- One folding blade of a two-bladed, 14 x 5 inch drone propeller that turns clockwise seen from above.
- It pivots 24.5 mm from the rotor's axis on an upright steel sleeve, 5 mm outside, between two hub bars 6 mm apart. A nylon washer of 0.5 mm lies on one face, and on the other a wave spring, 1.1 mm high when free and squeezed to 0.5 mm.
- The hub bars' ends have a 6.5 mm radius.
- Full thrust: 11 N a blade at 8,200 rpm. Hover is about 5,400 rpm, all night.
- Mass budget 9 g, centred about 85 mm from the rotor's axis.
- It folds by hand and swings out by itself.
- All blades of this hand must weigh and fly alike.
- Rain, frost, and knocks in a transport case.
- 1,200 a year.

At 8,200 rpm the blade pulls with 0.009 kg x (859 rad/s)² x 0.085 m = 565 N. Through the pivot eye, 12 mm wide with a 5.1 mm hole and 5 mm thick, that is 16 MPa. On the steel sleeve it bears with 23 MPa. Full thrust bends the root too: 11 N, about 109 mm out from the pivot, makes 1.2 N m. Across the eye that is 42 MPa more, 58 in all, less what the pull takes off as the blade tilts upward. Damp glass-filled PA6 breaks at about 100 MPa and carries this, and a mould makes each blade alike, which hand-laid carbon would not.

A 5 inch pitch asks for 20 degrees near the root and 7 near the tip. The sections follow it closely: about 19 degrees at 31 mm from the pivot and 7.5 at 136 mm. The chord is widest, about 31 mm, at 31 mm out, and the tip ends 153.5 mm from the pivot.

Thickness falls from 3 mm at the widest chord to 1.2 mm at the tip. Most of the blade has 0.8 mm edges, so that they fill and survive knocks.

The part in FreeCAD (millimetres):

```python
"""Blade CW. The origin is on the pivot's axis, at the root's middle height; x runs toward the tip, z up."""

import math
import FreeCAD as App
import Part
from FreeCAD import Vector

ROOT_T = 5
ROOT_R = 6
ROOT_HOLE = 5.1
BLADE_ROWS = [(3, 4.6, 0, -4.6, 0, 4.4, 3), (8, 5.6, 0.2, -5.8, -0.4, 4.2, 2.4), (13, 7.6, 1.1, -9, -2.1, 3.9, 1.6), (18, 9.4, 2.2, -14, -4.9, 3.5, 1.1),
              (24, 10.4, 2.9, -18.2, -7.2, 3.2, 0.9), (31, 10.9, 3, -18.2, -6.9, 3, 0.8), (45, 11.4, 3, -17.2, -5.4, 2.8, 0.8), (65, 11.4, 3, -15.6, -3.4, 2.5, 0.8),
              (90, 10.6, 3, -12.6, -1.4, 2.2, 0.8), (115, 9.2, 3, -9.6, 0.1, 1.8, 0.8), (136, 7.8, 3, -7.4, 1, 1.5, 0.8), (146, 7, 3, -6.4, 1.4, 1.4, 0.8),
              (150.5, 6.5, 3.1, -6.2, 2.4, 1.3, 0.8), (153.5, 5.6, 3.5, -6.1, 4.8, 1.2, 0.8)]


def spline(points):
    curve = Part.BSplineCurve()
    curve.interpolate(points)
    return curve.toShape()


def aerofoil(x, lead_y, lead_z, trail_y, trail_z, thick, edge):
    """A section with a crowned back and a nearly flat face, between two narrow upright edges."""
    def skin(way, share):
        swell = [(0, 0), (0.08, 0.5), (0.3, 1), (0.65, 0.72), (1, 0)]
        return [Vector(x, lead_y + (trail_y - lead_y) * t, lead_z + (trail_z - lead_z) * t + way * (edge / 2 + share * (thick - edge) * s)) for t, s in swell]

    crown = 0.5 + 0.4 * min((x - BLADE_ROWS[0][0]) / 20, 1)
    back, face = skin(1, crown), skin(-1, 1 - crown)
    return Part.Wire([spline(back), Part.LineSegment(back[-1], face[-1]).toShape(),
                      spline(face[::-1]), Part.LineSegment(face[0], back[0]).toShape()])


def make_blade_ccw():
    # solid, not ruled, not closed, up to degree 8
    blade = Part.makeLoft([aerofoil(*row) for row in BLADE_ROWS], True, False, False, 8)
    end_r = ROOT_R - ROOT_T / 2 * math.tan(math.radians(1))
    upper = Part.makeCone(ROOT_R, end_r, ROOT_T / 2)
    lower = Part.makeCone(ROOT_R, end_r, ROOT_T / 2, Vector(0, 0, 0), Vector(0, 0, -1))
    root = upper.fuse(lower)
    blade = blade.fuse(root).removeSplitter()
    return blade.cut(Part.makeCylinder(ROOT_HOLE / 2, 2 * ROOT_T, Vector(0, 0, -ROOT_T)))


result = make_blade_ccw().mirror(Vector(0, 0, 0), Vector(0, 1, 0))
Part.show(result)
```
